- Keeps the long top edge of a removable side panel from lifting between its two screws, which stand 700 mm apart.
- Datum: the top of the vehicle's deck, level with the panel's top; x outward from the vehicle's middle.
- The panel's edge is at x 190 mm, the deck's at x 188 mm.
- Two M5 screws pass through the deck at x 178 mm, 20 mm apart along the edge, with washers 1 mm thick on the deck.
- The panel is drawn out sideways and pushed back in while this part stays on.
- Hands and sleeves pass over it.
- 200 a year, for indoor use.

A small flat tongue over the joint is enough. The 1 mm washers already lift it off the deck, so it needs no joggle, and the panel slides under it with 1 mm to spare.

It is a 40 mm square of 2 mm S235. It reaches 30 mm outward from the screws, which puts 18 mm over the panel's edge, and 10 mm inward. Two 5.5 mm holes, 20 mm apart, stop it from turning; with one screw a tug on the panel could swing it aside.

The blank is laser cut with 4 mm corners. It is tumbled so that nobody catches a hand on it, then zinc plated, because paint would wear off where the panel rubs.

The part in FreeCAD (millimetres):

```python
"""Panel clip. The origin is midway between its screws, on its underside: x 178 mm from the vehicle's middle, 1 mm above the deck."""

import FreeCAD as App
import Part
from FreeCAD import Vector

SIDES = (1, -1)
SKIN_T = 2
CLIP_SCREWS = 20
CLIP_SIZE = 40
CLIP_REACH = 30
CLEAR = {3: 3.4, 4: 4.5, 5: 5.5, 6: 6.6, 8: 9, 10: 11, 12: 13.5}


def upright_pair(pitch, x=0, y=0):
    """Two places, pitch apart along y."""
    return [(x, y + s * pitch / 2) for s in SIDES]


def discs(d, places):
    return [Part.makeCylinder(d / 2, SKIN_T, Vector(x, y, 0)) for x, y in places]


clip = Part.makeBox(CLIP_SIZE, CLIP_SIZE, SKIN_T, Vector(CLIP_REACH - CLIP_SIZE, -CLIP_SIZE / 2, 0))
upright_edges = [e for e in clip.Edges if abs(e.CenterOfMass.z - SKIN_T / 2) < 1e-6]
clip = clip.makeFillet(4, upright_edges)
clip = clip.cut(discs(CLEAR[5], upright_pair(CLIP_SCREWS)))

result = clip
Part.show(result)
```
